A filling machine's column has two upright posts of 60 x 60 mm stainless box tube, with 4 mm walls and 5 mm corner radii, whose inner faces stand 180 mm apart. We need the cross piece that keeps them parallel at 690 and 1880 mm above the floor; the same piece also joins two pairs of rearward stubs, of the same tube and at the same spacing, which carry a cabinet of up to 55 kg. When the machine's arm hangs to one side, one post is pushed down and the other up with as much as 1.6 kN. The room is wet, everything is welded, and 160 are needed a year.

The piece has to fill a 180 mm gap and resist the two posts sliding past each other. I use the posts' own tube, 60 x 60 x 4 in stainless 304, sawn square to 180 mm. The same section puts its front and rear faces level with the posts', so the frame lies flat on the welding table, and the shop stocks one tube fewer.

If one tie took the whole 1.6 kN, it would bend in an S with 1600 x 90 = 144 N·m at each end. Its section modulus is about 15,000 mm³, so the stress is some 10 MPa. A thinner tube would carry that too, but would be harder to weld to a 4 mm post.

The ends close against the sides of the posts, and the weld fills the gap at their round corners. So no caps are needed, and water stays out once the seam runs all round. There are no holes.

CAD program (CadQuery, mm):

```python
"""Tie."""

import cadquery as cq

WALL, TUBE_R = 4, 5  # all box tube
TUBE = 60
COLUMN_W = 300

length = COLUMN_W - 2 * TUBE

bore = (
    cq.Workplane("YZ")
    .rect(TUBE - 2 * WALL, TUBE - 2 * WALL)
    .extrude(length)
    .edges("|X")
    .fillet(TUBE_R - WALL)
)

result = (
    cq.Workplane("YZ")
    .rect(TUBE, TUBE)
    .extrude(length)
    .edges("|X")
    .fillet(TUBE_R)
    .cut(bore)
)
```
